Needed: 3,000 a year of the pinion that takes a servo's drive from its second reduction to its third. Heights start at the lower of two thrust faces, 11.2 mm apart.
- Bearing: a fixed hardened pin, 3 mm; 0.2 mm of total end float.
- Output: a 44-tooth wheel, module 0.8, 20°, shift −0.35, on an axis 22 mm away, face from 0.6 to 4.1 mm.
- Input: a wheel with a 5 mm bore, 3 mm wide, from 4.6 to 7.6 mm. It is left at 30 HRC, and pressing it on closes a bore beneath by up to 0.04 mm.
- From 8.1 to 11.1 mm a neighbouring wheel's teeth sweep past, 2.67 mm from this axis.
- Peak torque 1.46 N·m at up to 320 rpm, in grease.

The tight place is the upper end, where teeth pass 2.67 mm from the axis. Something must still reach the upper thrust face, so I put a hub there, 4.6 mm across and 3.5 mm long. It clears the teeth by 0.37 mm and leaves about 0.76 mm of wall round the bore.

The wheel slides over this hub and is pressed on a knurled 5.02 mm spigot against the ends of the pinion's teeth. A short cone between hub and spigot leads it on.

The 22 mm centres give 11 teeth at module 0.8, shifted +0.35. At the peak they carry 1.46 / 0.0044 = 330 N. On the wheel's 3.5 mm face I estimate 1,570 MPa on the flanks, too much for soft steel, so it is 16MnCr5, hobbed and case-hardened. The bore is ground to 3.04 mm, and from the spigot upward to 3.08 mm, for what the press takes.

CAD program (OpenSCAD, mm):

```openscad
/* Second pinion. z = 0 is the lower end of its teeth, 0.1 mm above the lower thrust face when the end float is shared equally. */

$fn = 96;

STAGE_3 = [0.8, 11, 44];
PRESSURE_ANGLE = 20;
SHIFT = 0.35;  // plus on pinions, minus on wheels
BACKLASH = 0.025;  // off each gear's tooth; teeth and bearings together leave 0.5 degrees at the output, which the sensor sees
FINE_WHEEL_W = 3;
SMALL_PINION_W = 4.5;
FINE_SEAT_D = 5;
SEAT_PRESS = 0.02;  // over the bore; the seats' straight knurls rise 0.1 more and bite into it, and are drawn plain
SMALL_PIN_D = 3;
PIN_PLAY = 0.04;  // in the pinions' bores
BORE_CLOSURE = 0.04;  // the most that pressing a wheel on takes from the bore, which is ground so much wider under it
END_FLOAT = 0.1;  // at each end of each axis, between machined faces
HUB_D = 4.6;  // makes the first two pinions up to the length between the thrust pads
LEAD_IN = 0.3;
UPPER_H = 7.5;
LOWER_H = 8.5;
WALL = 2;
THRUST_H = 0.4;  // faced pads round the pins, and the bushes' flanges, stand so far into the gear room
SHAFT_OUT = 30;
SEAM_Z = SHAFT_OUT + LOWER_H;
TOP_Z = SEAM_Z + UPPER_H;
FLOOR_Z = SHAFT_OUT + WALL + THRUST_H;
CEILING_Z = TOP_Z - WALL - THRUST_H;
GEARS_LOW_Z = FLOOR_Z + END_FLOAT;
GEARS_HIGH_Z = CEILING_Z - END_FLOAT;
HUB_L = GEARS_HIGH_Z - GEARS_LOW_Z - SMALL_PINION_W - FINE_WHEEL_W;

FLANK_STEPS = 16;
ROOT_STEPS = 16;
EPS = 0.01;

function polar(radius, angle, centre = [0, 0]) = centre + radius * [cos(angle), sin(angle)];

function degrees(radians) = radians * 180 / PI;

function tip_diameter(m, teeth, shift) = m * (teeth + 2 + 2 * shift);

// Half a tooth's angle at radius r.
function half_angle(r, base, m, teeth, shift) =
    let (alpha = PRESSURE_ANGLE, roll = acos(min(base / r, 1)))
    (90 + degrees(2 * shift * tan(alpha) - BACKLASH / m)) / teeth
        + degrees(tan(alpha)) - alpha - degrees(tan(roll)) + roll;

// A solid of revolution about Z through [radius, z] points.
module turned(points) {
    rotate_extrude() polygon(points);
}

// An involute outline with round roots and a tooth on +X.
module toothed(m, teeth, shift) {
    pitch = 360 / teeth;
    base = m * teeth / 2 * cos(PRESSURE_ANGLE);
    tip = tip_diameter(m, teeth, shift) / 2;
    root = tip - 2.25 * m;
    foot = root + 0.22 * m;
    start = max(base, foot);

    flank = [for (k = [0 : FLANK_STEPS])
        let (r = start + (tip - start) * pow(k / FLANK_STEPS, 1.5))
        [r, half_angle(r, base, m, teeth, shift)]];

    // The root's arc runs from foot to foot through the root circle.
    gap = pitch / 2 - flank[0][1];
    half_chord = foot * sin(gap);
    rise = foot * cos(gap) - root;
    root_r = (pow(half_chord, 2) + pow(rise, 2)) / (2 * rise);
    sweep = asin(half_chord / root_r);

    polygon([for (i = [0 : teeth - 1])
        let (middle = i * pitch, valley = middle + pitch / 2)
        each concat(
            [for (k = [0 : FLANK_STEPS]) polar(flank[k][0], middle - flank[k][1])],
            [polar(tip, middle)],
            [for (k = [FLANK_STEPS : -1 : 0]) polar(flank[k][0], middle + flank[k][1])],
            [for (k = [0 : ROOT_STEPS])
                polar(root_r, valley + 180 + sweep * (1 - 2 * k / ROOT_STEPS),
                      polar(root + root_r, valley))]
        )]);
}

width = SMALL_PINION_W;
seat = FINE_SEAT_D;
seat_length = FINE_WHEEL_W;
pin = SMALL_PIN_D;
hub_above = HUB_L;

r = (seat + SEAT_PRESS) / 2;
end = width + seat_length;
top = end + hub_above;
bore_r = (pin + PIN_PLAY) / 2;
wide_bore_r = (pin + PIN_PLAY + BORE_CLOSURE) / 2;

difference() {
    union() {
        linear_extrude(height = width) toothed(STAGE_3[0], STAGE_3[1], SHIFT);
        // Wheel seat and hub
        turned([
            [0, width - EPS], [r, width - EPS], [r, end - LEAD_IN],
            [HUB_D / 2, end], [HUB_D / 2, top], [0, top]
        ]);
    }
    // Bore, wider under the wheel, with a lead-in at either mouth
    turned([
        [0, -EPS], [bore_r + LEAD_IN + EPS, -EPS], [bore_r, LEAD_IN],
        [bore_r, width], [wide_bore_r, width],
        [wide_bore_r, top - LEAD_IN], [wide_bore_r + LEAD_IN + EPS, top + EPS], [0, top + EPS]
    ]);
}
```
